This piece closes a robot vacuum's gearbox from above and guides its shafts. Datum: turret shaft at x, y = 0; heights from the floor.

The housing ends at 42.55. Its pilots for 2.6 mm screws are at (−26, 9.4), (−12, 39) and (16.2, −4.4); the last two have spigots 4.2 across, 0.8 high. Its rooms have radius 12.2 at the turret shaft, 8.8 at A, 4.5 at B.

Steel shafts: turret shaft, 3.0 across, top 47; A (5.7, 14.2) and B (14.2, 5.7), 2.6 across up to 49.4, where belt gears 13.2 across begin. Gears end at 42.35, but A's worm wheel, 16 across, has a hub up to 46.1.

The motor lies along x at y 24.2, from x −29.8 to −4.8: 20.1 across, 15.1 over level flats, centred at 42.55. Boss 6.1, terminals behind; its worm, 6 across, ends at x 8.9.

Belts pull A and B with 3 N at 55. 200,000 yearly.

The belts pull sideways above the box, so the shafts need support as high as possible. Bosses round A and B rise to 49.2, just 0.2 mm under the belt gears. A's bore is 2.9 mm long above the wheel's room. With its foot held near 34, the 3 N at 55 becomes about 4.6 N there, or 0.6 MPa on 2.6 x 2.9 mm.

Acetal runs well on greased steel without bushes, and moulding puts the rooms and all three bores in one core. The bores are 0.12 mm over their shafts.

Over the turret shaft's gear a flat roof of 1.5 mm is enough. Over worm and wheel a dome has its ceiling at 46.3, for 0.2 mm of end play. The motor's hump has its ceiling at 50.1, right on the upper flat, so the can is held and can't turn. Its top at 51.6 stays under the belts.

The screw ears are 2.2 mm thick. Two have 4.35 mm recesses that drop over the spigots.

CAD program (CadQuery, mm):

```python
"""Gearbox cover."""

import math
import cadquery as cq

WALL = 1.5
LEAST = 1.2
DRAFT = 1.0
DEEP_DRAFT = 0.6
ROOT_R = LEAST / 2
SHAFT_PLAY = 0.12  # on the diameter of the shafts' bores, which are formed on ground pins
END_PLAY = 0.2  # left when a gear or wheel is pressed home
CLEAR_D = 3.0
BOSS_D = 5.6
WELL_Z = 32
ROOF_Z = WELL_Z + WALL
AXLE_SEAT_D = 3
BOX_TURN, BOX_WALL, ROOM_CORNER = 45, 1.5, 0.9
MOTOR_D = 20.1
MOTOR_FLATS = 15.1
MOTOR_L = 25
MOTOR_BOSS_D = 6.1
BOX_FLOOR = ROOF_Z + BOX_WALL
SPLIT_Z = BOX_FLOOR + MOTOR_FLATS / 2
DOME_Z, TAKE_OFF_Z = 47.8, 49.4
WORM_MODULE = 0.5
WORM_D = 5
WHEEL_TEETH = 30
MODULE = 0.6
PINION_TEETH = 15
OUTPUT_TEETH = 36
TAKE_OFF_TEETH = 20
COLLAR_D = 2.6


def polar(r, angle, centre=(0, 0)):
    return centre[0] + r * math.cos(math.radians(angle)), centre[1] + r * math.sin(math.radians(angle))


STAGE = MODULE * (PINION_TEETH + OUTPUT_TEETH) / 2
SPREAD = math.degrees(math.asin(MODULE * TAKE_OFF_TEETH / 2 / STAGE))
WHEEL_AT = polar(STAGE, 90 - BOX_TURN + SPREAD)
IDLER_AT = polar(STAGE, 90 - BOX_TURN - SPREAD)
WORM_AT = (WHEEL_AT[0], WHEEL_AT[1] + (WORM_MODULE * WHEEL_TEETH + WORM_D) / 2)
WORM_REACH = 10.5
MOTOR_X = WORM_AT[0] - WORM_REACH
COVER_SCREWS = [((-26, 9.4), 90), ((-12, 39), -90), ((16.2, -4.4), 165)]  # place, and the way to the wall
COVER_EAR_T, SPIGOT_D, SPIGOT_H = 2.2, 4.2, 0.8
GEAR_SHAFTS = [WHEEL_AT, IDLER_AT]


def lean(height, draft=DRAFT):
    return abs(height) * math.tan(math.radians(draft))


def drafted(x0, x1, y0, y1, tip, corner=0, draft=DRAFT):
    """A rectangular wall or pocket with this outline at the split, leaning in toward height tip."""
    outline = cq.Sketch().rect(x1 - x0, y1 - y0)
    if corner:
        outline = outline.vertices().fillet(corner).reset()
    return (
        cq.Workplane("XY", origin=((x0 + x1) / 2, (y0 + y1) / 2, SPLIT_Z))
        .placeSketch(outline)
        .extrude(tip - SPLIT_Z, taper=draft)
    )


def posts(places, tip, d, draft=DEEP_DRAFT):
    """Round bosses that stand on the split, d across at the tip and wider at the root."""
    height = tip - SPLIT_Z
    return (
        cq.Workplane("XY", origin=(0, 0, SPLIT_Z))
        .pushPoints(places)
        .circle(d / 2 + lean(height, draft))
        .extrude(height, taper=draft)
    )


def holes(places, tip, d):
    return cq.Workplane("XY", origin=(0, 0, SPLIT_Z)).pushPoints(places).circle(d / 2).extrude(tip - SPLIT_Z)


def at_height(z):
    return cq.selectors.BoxSelector((-100, -100, z - 0.1), (100, 100, z + 0.1), boundingbox=True)


def lug(at, way, width, reach):
    """An ear that reaches from its screw to the wall beside it."""
    x, y = polar(reach / 2, way, at)
    return cq.Workplane("XY", origin=(x, y, SPLIT_Z)).slot2D(reach + width, width, way).extrude(COVER_EAR_T)


# Rooms of the gearbox, or with grow their walls, from the split to height tip.
def round_room(at, r, tip):
    return posts([at], tip, 2 * (r - lean(tip - SPLIT_Z)), DRAFT)


def worm_room(grow, tip):
    return drafted(
        MOTOR_X + 0.2 + BOX_WALL - grow,
        WORM_AT[0] + 4.4 + grow,
        WORM_AT[1] - 6,
        WORM_AT[1] + 3.9 + grow,
        tip,
        ROOM_CORNER + grow,
    )


def motor_room(grow, tip):
    side = MOTOR_D / 2 + 0.2 + grow
    return drafted(
        MOTOR_X - MOTOR_L - 0.2 - grow,
        MOTOR_X + 0.2 + grow,
        WORM_AT[1] - side,
        WORM_AT[1] + side,
        tip,
        ROOM_CORNER + grow,
    )


screws, hump = [at for at, _ in COVER_SCREWS], SPLIT_Z + MOTOR_FLATS / 2

# Walls, ears and bosses
cover = (
    round_room((0, 0), 12.2 + BOX_WALL, SPLIT_Z + BOX_WALL)
    .union(round_room(IDLER_AT, 4.5 + BOX_WALL, SPLIT_Z + BOX_WALL))
    .union(round_room(WHEEL_AT, 8.8 + BOX_WALL, DOME_Z))
    .union(worm_room(BOX_WALL, DOME_Z))
    .union(motor_room(BOX_WALL, hump + BOX_WALL))
)
for at, way in COVER_SCREWS:
    cover = cover.union(lug(at, way, BOSS_D + 0.8, 2.6))
cover = cover.union(posts([(0, 0)], DOME_Z - 0.6, AXLE_SEAT_D + 3))
cover = cover.union(posts(GEAR_SHAFTS, TAKE_OFF_Z - END_PLAY, COLLAR_D + 3))

# Rooms, with rounded roots
cover = (
    cover.cut(round_room(WHEEL_AT, 8.8, DOME_Z - BOX_WALL))
    .cut(worm_room(0, DOME_Z - BOX_WALL))
    .edges(at_height(DOME_Z - BOX_WALL))
    .fillet(ROOT_R)
)
cover = cover.cut(motor_room(0, hump)).edges(at_height(hump)).fillet(ROOT_R)

# The seat of the motor's boss, and the window for its terminals
boss_seat = (
    cq.Workplane("YZ", origin=(MOTOR_X, WORM_AT[1], SPLIT_Z))
    .circle(MOTOR_BOSS_D / 2 + 0.05)
    .extrude(2.4)
)
terminal_window = drafted(
    MOTOR_X - MOTOR_L - 4,
    MOTOR_X - MOTOR_L + 0.5,
    WORM_AT[1] - 8,
    WORM_AT[1] + 8,
    SPLIT_Z + 3.4,
    draft=5,
)
cover = cover.cut(boss_seat).cut(terminal_window)

# Bores for the shafts and screws
cover = (
    cover.cut(holes([(0, 0)], DOME_Z, AXLE_SEAT_D + SHAFT_PLAY))
    .cut(holes(GEAR_SHAFTS, TAKE_OFF_Z, COLLAR_D + SHAFT_PLAY))
    .cut(holes(screws, DOME_Z, CLEAR_D))
    .cut(holes(screws[1:], SPLIT_Z + SPIGOT_H + 0.1, SPIGOT_D + 0.15))
)

result = cover
```
